Job: hold the driven end of a slide's ball screw, and stop the carriage if it overruns. Heights count from the slide's machined seat, lengths from your block's front face.

The screw's axis is 27 mm high. Its two angular contact bearings, 28 mm outside and 16 mm long together, go in from the rear. A clamp plate with two M4 screws, 22 mm to either side of the axis, must press on their outer rings and never touch the block. The screw passes on to the front, 16 mm thick.

Two rubber buffers with M5 studs, 7 mm long, stand on the front face, 36 mm to either side and 38 mm high. The seat has M5 threads at ±50 mm and 4 mm pins at ±38 mm, 15 mm behind the front face; the pins stand 6 mm high.

The slide's seat is 113 mm wide between its shoulders, its cover is 54 mm up, and the motor coupling starts at 55 mm. Thrust peaks at 1,080 N, either way. 120 a year.

The thrust tries to tip the block: 1,080 N × 27 mm = 29 N m. With the screws in the middle of a 30 mm long foot, the lever is 15 mm, so each of the two M5 screws sees about 1 kN. That is well within their preload.

The block is milled from 6061 at 112 × 30 × 48 mm, which fits between the shoulders and under the cover. The bearing seat is 15.6 mm deep, so the 16 mm pair stands 0.4 mm proud and the clamp plate bears on the rings alone. A 23 mm bore behind it leaves a shoulder for the outer ring and clears the screw.

The M5 heads are sunk 18 mm, which suits 40 mm screws with 10 mm in the slide. Underneath, one pin has a round hole and the other a slot, so the block goes back in line after service without fitting.

The model, in FreeCAD:

```python
"""Fixed block. The slide's seat lies at z = 12 and the block's front face at y = 177; the rear looks to +y."""

import FreeCAD as App
import Part
from FreeCAD import Vector

PITCH = {3: 0.5, 4: 0.7, 5: 0.8, 6: 1, 8: 1.25, 10: 1.5, 12: 1.75, 16: 2}
CLEAR = {3: 3.4, 4: 4.5, 5: 5.5, 6: 6.6, 8: 9, 10: 11, 12: 13.5}
SINK = {3: 6.5, 4: 8, 5: 10, 6: 11, 8: 15, 10: 18, 12: 22}  # counterbores and spot faces
LEAD_IN = 0.5
PRESS = 0.02
DOWEL_SLOT, DOWEL_PLAY = 1, 0.02  # the second hole of a pair of dowels is a slot, so much longer and wider than its dowel
SLIDE_SEAT = 12
SCREW_Z = 39
SADDLE_Y = 85
SADDLE_L = 130
SADDLE_Z = (40, 60)
BUFFER_L, BUFFER_X, BUFFER_Z, FIXED_L, BLOCK_SCREW_X = 22, 36, 50, 30, 50
OVERRUN = 5  # past each end of the stroke, where a limit sensor switches before the buffers meet
FIXED_Y = SADDLE_Y + SADDLE_L / 2 + OVERRUN + BUFFER_L
RETAINER_HOLES = 44
THRUST_BEARING, THRUST_PROUD = (12, 28, 8), 0.4  # a matched pair stands so far out of the fixed block, so that the retainer clamps its outer rings
THRUST_SEAT = 2 * THRUST_BEARING[2] - THRUST_PROUD
BLOCK_W = 112
BLOCK_DOWEL_X = 38
Y = Vector(0, 1, 0)
Z = Vector(0, 0, 1)


def pair(x, y, z):
    return [Vector(-x, y, z), Vector(x, y, z)]


def holes(points, way, d, depth):
    """Cylinders that run from the points along way, into the block."""
    return [Part.makeCylinder(d / 2, depth, p, way) for p in points]


def tapped(points, way, m, depth):
    """Blind threads, with the drilled run-out below them."""
    return holes(points, way, m, depth) + holes(points, way, round(m - PITCH[m], 1), depth + 3 * PITCH[m])


def counterbored(points, way, m, through, sink):
    return holes(points, way, CLEAR[m], through) + holes(points, way, SINK[m], sink)


def seat(point, way, d, depth):
    """A bore with its lead-in."""
    return [
        Part.makeCone(d / 2 + LEAD_IN, d / 2, LEAD_IN, point, way),
        Part.makeCylinder(d / 2, depth - LEAD_IN, point + way * LEAD_IN, way),
    ]


def dowel_slot(d, point):
    """It lies along x, toward the other dowel, and so only stops the turn."""
    r = (d + DOWEL_PLAY) / 2
    end = (d + DOWEL_SLOT) / 2
    c = end - r
    a, b = point + Vector(-c, -r, 0), point + Vector(c, -r, 0)
    e, f = point + Vector(c, r, 0), point + Vector(-c, r, 0)
    return Part.Face(Part.Wire([
        Part.LineSegment(a, b).toShape(),
        Part.Arc(b, point + Vector(end, 0, 0), e).toShape(),
        Part.LineSegment(e, f).toShape(),
        Part.Arc(f, point + Vector(-end, 0, 0), a).toShape(),
    ]))


def dowel_holes(points, d, length):
    """A reamed hole and a slot, along z of two places."""
    return holes(points[:1], Z, d, length) + [dowel_slot(d, points[1]).extrude(Z * length)]


FIXED_SCREWS = pair(BLOCK_SCREW_X, FIXED_Y + FIXED_L / 2, SADDLE_Z[1])
FIXED_REAR = Vector(0, FIXED_Y + FIXED_L, SCREW_Z)
FIXED_DOWELS = pair(BLOCK_DOWEL_X, FIXED_Y + FIXED_L / 2, SLIDE_SEAT)
FIXED_BUFFERS = pair(BUFFER_X, FIXED_Y, BUFFER_Z)

height = SADDLE_Z[1] - SLIDE_SEAT
holder = Part.makeBox(BLOCK_W, FIXED_L, height, Vector(-BLOCK_W / 2, FIXED_Y, SLIDE_SEAT))

cuts = counterbored(FIXED_SCREWS, -Z, 5, height, 18)
cuts += tapped(FIXED_BUFFERS, Y, 5, 8)
cuts += dowel_holes(FIXED_DOWELS, 4, 7)
cuts += seat(FIXED_REAR, -Y, THRUST_BEARING[1] - PRESS, THRUST_SEAT)
cuts += holes([FIXED_REAR], -Y, 23, FIXED_L)
cuts += tapped(pair(RETAINER_HOLES / 2, FIXED_REAR.y, SCREW_Z), -Y, 4, 11)

for tool in cuts:
    holder = holder.cut(tool)

result = holder.removeSplitter()
Part.show(result)
```
